Needed: the first gear of a toy's drive, fixed on the shaft of a small motor; 60,000 a year.

Datum: the motor's front face. The shaft is 2 mm thick, knurled, and ends at 9.4 mm. The motor's bearing boss takes the room up to 1.7 mm. The motor runs at 10,000 rpm and gives 3.5 mN m when stalled.

The mate is an acetal wheel with 22 straight teeth of module 0.5, 20°. Its axis crosses at a right angle, 8 mm from the shaft's axis and 6.7 mm from the motor. One turn of the shaft must move it by one tooth, with a right-hand thread. The teeth push back with about 4 N when the toy is held. With the motor off, the drive should stay put. Grease is allowed, glue isn't.

The wheel's pitch radius is 5.5 mm, which leaves 2.5 mm for the worm. One start of module 0.5 has a lead of 1.57 mm and climbs at 5.7°. It should hold the drive still wherever friction exceeds 0.1, which is to be tested with grease.

PA6 runs well against an acetal wheel. The mould is parted along the axis, so the thread needs no unscrewing, and a slide pin forms the bore. A plain thread's slope would leave its flanks undercut by up to 0.04 mm beside the parting line. There the groove runs straight along the draw instead, so both halves of the mould come free. This lets the wheel lag by up to 0.03 mm twice a turn, which a toy's drive can bear. The eased flanks are level at the parting line and climb at up to 11° just beyond it. If the wheel pushes the worm back there, it stops at the level part, within a tenth of a turn.

The thread is 6 mm across its tips and 3.75 mm at its root. That leaves 0.9 mm of wall, and 0.78 mm at the parting line, round a 1.96 mm bore, which presses onto the knurl.

Straight wheel teeth meet the thread at a slight angle, so the groove is 0.1 mm wider than the standard form and they don't bind. At 7 mm long, it has over four turns and fits between bearing boss and shaft end.

The part in build123d (millimetres):

```python
"""Worm."""

from functools import cache
from math import pi, radians, tan
from build123d import *

GRIP = 0.02
FINE = 0.5
COARSE = 0.8
BACKLASH = 0.15
PINION = 12
WHEEL = 40
WORM_R = 2.5
WORM_L = 7
WORM_Y = 97
PIN = 2
OUT_Y = 51
STEP_YS = [OUT_Y + k * COARSE * (PINION + WHEEL) / 2 for k in (1, 2)]
ON_FLOOR = (Align.CENTER, Align.CENTER, Align.MIN)


@cache
def make_worm():
    """One right-hand start. z = 0 is the end toward the motor, 2.3 mm in front of the motor's face, and z points away from the motor."""
    lead, tip, root = pi * FINE, WORM_R + FINE, WORM_R - 1.25 * FINE
    width = lambda r: lead / 4 + BACKLASH / 3 + (r - WORM_R) * tan(radians(20))
    first = WORM_Y - STEP_YS[1] - 2 * lead
    with BuildPart() as groove:
        with BuildLine():
            Helix(lead, lead, WORM_R)
        with BuildSketch(Plane.XZ):
            Polygon((root, -width(root)), (tip + 0.1, -width(tip + 0.1)), (tip + 0.1, width(tip + 0.1)), (root, width(root)), align=None)
        sweep(is_frenet=True)
    bed = root - 0.12  # deep enough to clear the undercut at the thread's root too
    with BuildPart() as easing:  # the mould parts at x = 0, and there the groove runs straight along the draw
        with BuildSketch(Plane.YZ):
            Polygon((bed, -width(bed)), (tip + 0.1, -width(tip + 0.1)), (tip + 0.1, width(tip + 0.1)), (bed, width(bed)), align=None)
        extrude(amount=tip, both=True)
    with BuildPart() as part:
        Cylinder(tip, WORM_L, align=ON_FLOOR, rotation=(0, 0, 45))
        for k in range(-2, 4):
            with Locations((0, 0, first + k * lead)):
                add(groove.part, mode=Mode.SUBTRACT)
            with Locations(*[Location((0, 0, first + (k + part_turn) * lead), (0, 0, 360 * part_turn - 90)) for part_turn in (0.25, 0.75)]):
                add(easing.part, mode=Mode.SUBTRACT)
        Cylinder(PIN / 2 - GRIP, WORM_L, align=ON_FLOOR, mode=Mode.SUBTRACT)
    return part.part


result = make_worm()
```
